The cab of our toy truck has a flat roof, 93 mm wide with 4 mm rounded edges, that needs a dark top panel with a sun visor. The panel also has to hold up the window shell inside the cab.

Take the rear of two holes in the roof as the origin, on the roof's surface. The second hole is 34 mm ahead. Both are 5.8 mm across and run down through collars that end 6.5 mm below the surface. The window shell, 1.2 mm thick, seats against the ends of the collars and has 2.9 mm holes in line, for the truck's usual 2.6 x 8 mm thread-forming screws.

The roof's rear edge is 13.7 mm behind the origin, where the canopy butts against it at the same height. Its front edge is 49 mm ahead, and the windscreen falls from there at 33°. The truck's height of 158 mm leaves 2.5 mm of free height above. Children will lean on the roof with 50 N. Yearly need: 30,000.

One pair of screws can hold both the panel and the windows. I give the panel two 5.4 mm bosses that pass down through the roof's holes and stop 0.1 mm short of the collars' ends. A screw from inside the cab then clamps the window shell against the collars and pulls the panel down onto the roof. No screw shows from outside.

The panel is moulded in ABS, 68.6 mm wide and 2.5 mm high. Underneath it is hollowed by 1 mm, which leaves a 1.5 mm skin and a 2 mm rim, so a leaning hand presses the rim onto the roof. The rear edge passes the joint between cab and canopy by 0.8 mm and covers it.

In front, the visor reaches 12 mm past the roof's edge. It is solid and thins toward its tip, where its top slopes down. The top edges are rounded by 0.7 mm for small hands.

CAD program (build123d, mm):

```python
"""Roof panel, drawn in the truck's frame: x to the right, y forward, z up from the ground.
The brief's origin, the rear hole at the roof's surface, is at (0, -4, 155.5)."""

import math
from build123d import *

WALL = 1.5
DRAFT = 1.5
PILOT_D = 2.1
BOSS_D = 5.4
ROOF_Z = 155.5
GLAZING_Z = (123.5, 149)
ROOF_PANEL_X, ROOF_PANEL_Y, ROOF_PANEL_TOP, ROOF_PANEL_EDGE = 34.3, (-18.5, 38.6, 57), 158, 0.7
ROOF_SCREWS = [(0, -4), (0, 30)]


def tan(degrees):
    return math.tan(math.radians(degrees))


def rect(u0, u1, v0, v1, radius=0):
    return [(u0, v0, radius), (u1, v0, radius), (u1, v1, radius), (u0, v1, radius)]


def inset(corners, by):
    """The outline moved inward, by one distance or by one for each side (side k starts at corner k)."""
    count = len(corners)
    by = by if isinstance(by, list) else [by] * count
    points = [Vector(c[0], c[1]) for c in corners]
    turn = math.copysign(1, sum(points[k - 1].cross(points[k]).Z for k in range(count)))
    ways = [(points[(k + 1) % count] - points[k]).normalized() for k in range(count)]
    moved = []
    for k, corner in enumerate(corners):
        bend = turn * ways[k - 1].cross(ways[k]).Z
        point = points[k] + (ways[k] * by[k - 1] - ways[k - 1] * by[k]) / bend
        radius = corner[2] if len(corner) > 2 else 0
        moved.append((point.X, point.Y, radius and max(radius - math.copysign(1, bend) * min(by[k - 1], by[k], key=abs), 0.3)))
    return moved


def sketch(corners, plane=Plane.XY):
    """A closed outline through corners (u, v) or (u, v, radius)."""
    points, stops = [Vector(c[0], c[1]) for c in corners], []
    for k, (corner, point) in enumerate(zip(corners, points)):
        if len(corner) > 2 and corner[2]:
            back, on = (points[k - 1] - point).normalized(), (points[(k + 1) % len(points)] - point).normalized()
            half = math.radians(back.get_angle(on)) / 2
            leg, sag = corner[2] / math.tan(half), corner[2] / math.sin(half) - corner[2]
            stops.append((point + back * leg, point + (back + on).normalized() * sag, point + on * leg))
        else:
            stops.append((point,))
    edges = []
    for stop, following in zip(stops, stops[1:] + stops[:1]):
        edges += [Edge.make_three_point_arc(*stop)] if len(stop) == 3 else []
        edges.append(Edge.make_line(stop[-1], following[0]))
    return Face(Wire(edges)).moved(plane.location)


def prism(corners, start, end, plane=Plane.XY, mode=Mode.ADD):
    extrude(sketch(corners, plane.offset(start)), end - start, dir=plane.z_dir, mode=mode)


def stack(levels, plane=Plane.XY, mode=Mode.ADD):
    """A ruled loft through (level, outline) pairs."""
    loft([sketch(corners, plane.offset(level)) for level, corners in levels], ruled=True, mode=mode)


def pad(corners, start, end, draft=DRAFT, plane=Plane.XY, mode=Mode.ADD, true_at=None):
    """A drafted extrusion that narrows from start to end; the outline holds at true_at, or at start."""
    slope, true_at = math.copysign(1, end - start) * tan(draft), start if true_at is None else true_at
    stack([(level, inset(corners, (level - true_at) * slope)) for level in (start, end)], plane, mode)


def turned(profile, plane=Plane.XY, mode=Mode.ADD):
    """A profile of (radius, z) revolved about the plane's z."""
    section = Plane(plane.origin, plane.x_dir, -plane.y_dir)
    revolve(sketch(profile, section), Axis(plane.origin, plane.z_dir), mode=mode)


def upright(x, y, z=0):
    return Plane((x, y, z))


def post(plane, tip, root, diameter=BOSS_D, draft=0.75, mode=Mode.ADD):
    """A round boss, or the core of a well, which has its diameter at the tip and grows toward the root."""
    turned([(0, tip), (diameter / 2, tip), (diameter / 2 + abs(root - tip) * tan(draft), root), (0, root)], plane, mode)


def pilot(plane, mouth, floor):
    """The cored hole of a thread-forming screw, with its lead-in; it has its size 3 mm in."""
    way = math.copysign(0.3, floor - mouth)
    wide, narrow = (PILOT_D / 2 + (3 - depth) * tan(0.6) for depth in (0.3, abs(floor - mouth)))
    turned([(0, mouth - way), (wide + 0.6, mouth - way), (wide, mouth + way), (narrow, floor), (0, floor)], plane, Mode.SUBTRACT)


rear, crease, visor = ROOF_PANEL_Y
with BuildPart() as panel:
    pad(rect(-ROOF_PANEL_X, ROOF_PANEL_X, rear, visor, 1.5), ROOF_Z, ROOF_PANEL_TOP, 8)
    prism([(crease, ROOF_PANEL_TOP), (visor + 1, ROOF_Z + 1.2), (visor + 1, 160), (crease, 160)], -40, 40, Plane.YZ, Mode.SUBTRACT)
    flanks = panel.faces().filter_by(lambda f: abs(f.normal_at().Z) < 0.5)
    fillet([e for e in panel.faces().filter_by(lambda f: f.normal_at().Z > 0.5).edges() if e in flanks.edges()], ROOF_PANEL_EDGE)
    pad(inset(rect(-ROOF_PANEL_X, ROOF_PANEL_X, rear, crease + 2, 3), 2), ROOF_Z - 1, ROOF_PANEL_TOP - WALL, 5, mode=Mode.SUBTRACT,
        true_at=ROOF_Z)
    for x, y in ROOF_SCREWS:
        post(upright(x, y), GLAZING_Z[1] + 0.1, ROOF_PANEL_TOP - 1)
        pilot(upright(x, y), GLAZING_Z[1] + 0.1, ROOF_PANEL_TOP - WALL)

result = panel.part
```
